Two video antennas stand up from the tail, spread so that one can see the pilot when the other is hidden. Origin: floor plate's top face, midway between two posts 3.5 in diameter at (±9.9, 0); x right, y forward, z up, mm. You slide down over the posts; another fitting fills them up to z 6, and a roof plate, which reaches back to y -3 at the posts but only to y -0.3 between them, closes down at z 22 and should leave no rattle. Each antenna enters at (±8.3, -8.4, 19), leaning 25° outward and 26.5° back. Its stalk is 3 thick with 7 below the entry, and the lead's plug needs a 2.6 way out at the bottom. Leads run forward to sockets at x ±2.7, z 8.8. Antennas weigh 2.1 g, reach 46 beyond the entry, and see 400 m/s² in a crash. They are changed by hand. A variant uses one central antenna at (0, -10, 21.6), leaning 15° back. Quantity: 1,000 a year.

Sockets at compound angles would need side cores in a mould, so the mount is printed in PA12 powder and only the gripping bores are reamed.

Slit sleeves, reamed to 3.43 mm, spring on to the posts. They end 0.5 mm below the roof, and a small nib on each fills that gap. If the print comes out tall, the roof crushes the nibs and still seats; the sleeves' grip on the posts stops rattle.

A crash puts 2.1 g x 400 m/s² = 0.8 N on an antenna, so the socket needs depth more than strength. It is 6 mm outside and 7 mm deep. The top 2 mm, slit and reamed to 2.9 mm, grips the 3 mm stalk; below that the bore is 3.2 mm, so the stalk slides in easily. The 2.6 mm way passes the plug. Webs tie the sockets to the 1.5 mm wall, which has two openings for the leads. The middle socket, meant for the single-antenna variant, is like the outer two, but slit at the back: 6 mm outside, a 2.9 mm grip, a 3.2 mm bore to 7 mm deep and a 2.6 mm way on through the underside. A plain 3.5 mm hole, closed 4 mm down, would be 0.5 mm loose on a 3 mm stalk, stand it 3 mm too high and leave the plug no way out below. The web meets this socket 4.4 mm down, well below the grip, so that the ring can spring.

The model, in CadQuery:

```python
"""Antenna mount. The brief's origin lies at (0, -57, 4) here; the axes point the same way."""

import math
import cadquery as cq

PLATE_T = 2
BAY_H = 22
Z_BELLY = 2
Z_DECK = Z_BELLY + PLATE_T
Z_ROOF = Z_DECK + BAY_H
Z_TOP = Z_ROOF + PLATE_T
TAIL_X, TAIL_Y = 9.9, -57
SLEEVE_D, TAIL_WALL_Y, TAIL_WALL_T, HOLDER_H = 6.2, -60, 1.5, 6
SLEEVE_BORE = 3.4
HEADROOM = 0.5
SOCKET_AT, SOCKET_D, SOCKET_L = (8.3, -65.4, 23), 6, 7
ANTENNA_OUT, ANTENNA_BACK = 25, 26.5
GRIP_D, GRIP_L, SOCKET_BORE, PLUG_WAY, SLIT = 2.8, 2, 3.2, 2.6, 0.8  # the grip as printed, then reamed 0.1 larger
COAX_X = 2.7
COAX_Z = 12.8
SPARE_AT, SPARE_LEAN = (0, -67, 25.6), 15


def pair(x, y):
    return [(x, y), (-x, y)]


def beside(x, corners, width):
    """A web with the outline (y, z), from x on."""
    return cq.Workplane("YZ", origin=(x, 0, 0)).polyline(corners).close().extrude(width)


def tail_wall(z, height):
    """Two sleeves for the standoffs and the wall between them."""
    plan = cq.Workplane("XY", origin=(0, 0, z))
    sleeves = plan.pushPoints(pair(TAIL_X, TAIL_Y)).circle(SLEEVE_D / 2).extrude(height)
    between = plan.center(0, TAIL_WALL_Y + TAIL_WALL_T / 2).rect(2 * TAIL_X, TAIL_WALL_T).extrude(height)
    bores = plan.pushPoints(pair(TAIL_X, TAIL_Y)).circle(SLEEVE_BORE / 2).extrude(height)
    # slit in front, so that the stiff nylon sleeves can spring
    slits = plan.pushPoints(pair(TAIL_X, TAIL_Y + SLEEVE_D / 2)).rect(SLIT, SLEEVE_D).extrude(height)
    return sleeves.union(between).cut(bores).cut(slits)


def antenna_plane(side):
    """The mouth of an antenna's socket; z runs along the antenna."""
    out, back = math.radians(side * ANTENNA_OUT), math.radians(ANTENNA_BACK)
    way = cq.Vector(math.sin(out), -math.cos(out) * math.sin(back), math.cos(out) * math.cos(back))
    return cq.Plane((side * SOCKET_AT[0], *SOCKET_AT[1:]), xDir=cq.Vector(0, 1, 0).cross(way), normal=way)


foot = Z_DECK + HOLDER_H
# middle socket, for the single antenna of the other versions; x points left, which puts its slit at the back
lean = math.radians(SPARE_LEAN)
spare = cq.Plane(SPARE_AT, xDir=(-1, 0, 0), normal=(0, -math.sin(lean), math.cos(lean)))
sockets = [spare, antenna_plane(1), antenna_plane(-1)]

# the middle socket's web meets it below the grip
mount = beside(-1.7, [(TAIL_WALL_Y, 13), (-68, 20.5), (TAIL_WALL_Y, 23)], 3.4)
for place in sockets:
    mount = mount.union(cq.Workplane(place).circle(SOCKET_D / 2).extrude(-SOCKET_L - 4))
for x, _ in pair(5.6, 0):
    web = beside(x - 1.2, [(TAIL_WALL_Y, 12), (-68.8, 18), (-68.8, 21), (TAIL_WALL_Y, 21)], 2.4)
    mount = mount.union(web.faces("<Y").edges("|X").fillet(0.5))
mount = mount.intersect(
    cq.Workplane("XY", origin=(0, TAIL_WALL_Y - 20, foot)).box(40, 20, Z_TOP - foot, centered=(True, False, False))
)

mount = mount.union(tail_wall(foot, Z_ROOF - HEADROOM - foot))
for x, y in pair(TAIL_X, TAIL_Y):
    mount = mount.cut(
        cq.Workplane(obj=cq.Solid.makeCone(SLEEVE_BORE / 2 + 0.4, SLEEVE_BORE / 2, 0.4, pnt=cq.Vector(x, y, foot)))
    )
for x, y in pair(TAIL_X - (SLEEVE_D + SLEEVE_BORE) / 4, TAIL_Y):
    mount = mount.union(
        cq.Workplane(obj=cq.Solid.makeCone(0.6, 0.4, HEADROOM, pnt=cq.Vector(x, y, Z_ROOF - HEADROOM)))
    )

# a reamed, slit ring at each mouth grips the stalk; the antenna's plug passes through the floor
bore = (
    cq.Workplane("XZ")
    .polyline([
        (0, -SOCKET_L - 4),
        (PLUG_WAY / 2, -SOCKET_L - 4),
        (PLUG_WAY / 2, -SOCKET_L),
        (SOCKET_BORE / 2, -SOCKET_L),
        (SOCKET_BORE / 2, -GRIP_L),
        (GRIP_D / 2, -GRIP_L),
        (GRIP_D / 2, -0.3),
        (GRIP_D / 2 + 0.3, 0),
        (0, 0),
    ])
    .close()
    .revolve(360, (0, 0, 0), (0, 1, 0))
)
slit = cq.Workplane("XY", origin=(0, 0, -4.5)).box(SLIT, SOCKET_D / 2 + 0.2, 4.5, centered=(True, False, False))
for place in sockets:
    for tool in (bore, slit):
        mount = mount.cut(cq.Workplane(obj=tool.val().moved(cq.Location(place))))

# ways for the antenna cables
mount = mount.cut(
    cq.Workplane("XY", origin=(0, 0, COAX_Z + 0.8)).pushPoints(pair(COAX_X + 0.4, TAIL_WALL_Y)).box(3, 4, 3.6)
)

result = mount
```
